A vertical post guides a mower's deck as it rises and falls. This part is the post's foot: it joins the post to the deck and lets it be unbolted.

Interfaces, from the post's axis:
- Post: 22 mm in diameter, with an 18 mm spigot 5.35 mm long at its lower end. It is welded in.
- Deck: flat steel pad with four 9 mm holes on a 52 mm circle, for M8 bolts with nuts on top, 15 mm across corners.
- Nothing may stand proud underneath, weld included.

Load: on a side slope the post is pushed sideways with 0.64 kN, 195 mm above the pad, in any direction. The post must stay square to the pad.

Wet grass collects here. 400 a year.

The sideways push makes 0.64 kN × 195 mm = 125 N m at the foot. Across the 52 mm bolt circle that is at most 2.4 kN on one M8, so the plate between post and bolts must be stiff. I use 6.35 mm S355, laser cut as a plain disc, because the push comes from any direction.

The thickness follows from the weld too. The post's 22 mm shoulder rests on the upper face and sets it square; the 5.35 mm spigot then ends 1 mm above the lower face. That recess takes the weld underneath. An ordinary bead stands higher than 1 mm, so it is ground flush with the lower face, and the disc then sits flat on the pad.

The centre hole is 18.3 mm, an easy fit for the spigot. A 75 mm outside diameter leaves 7 mm of steel beyond the 9 mm bolt holes and carries the whole nut. Inward, the nuts stay 7 mm from the post, which leaves room for a bead around it.

The model, in FreeCAD:

```python
"""Post flange."""

from math import cos, radians, sin

import FreeCAD as App
import Part
from FreeCAD import Vector

T_LINK = 6.35
CLEAR = {3: 3.4, 4: 4.5, 5: 5.5, 6: 6.6, 8: 9, 10: 11, 12: 13.5}
POST_FLANGE = 75
POST_PCD = 52


def circle_of(count, d, first=0):
    return [(d / 2 * cos(radians(first + 360 * k / count)), d / 2 * sin(radians(first + 360 * k / count))) for k in range(count)]


def holes(shape, spots, d, reach=2000):
    """Holes square to the XY plane, as far as reach to each side of it."""
    return shape.cut([Part.makeCylinder(d / 2, 2 * reach, Vector(x, y, -reach)) for x, y in spots])


POST_FOOT = 18

piece = Part.makeCylinder(POST_FLANGE / 2, T_LINK)
piece = holes(piece, [(0, 0)], POST_FOOT + 0.3)
piece = holes(piece, circle_of(4, POST_PCD), CLEAR[8])

result = piece
Part.show(result)
```
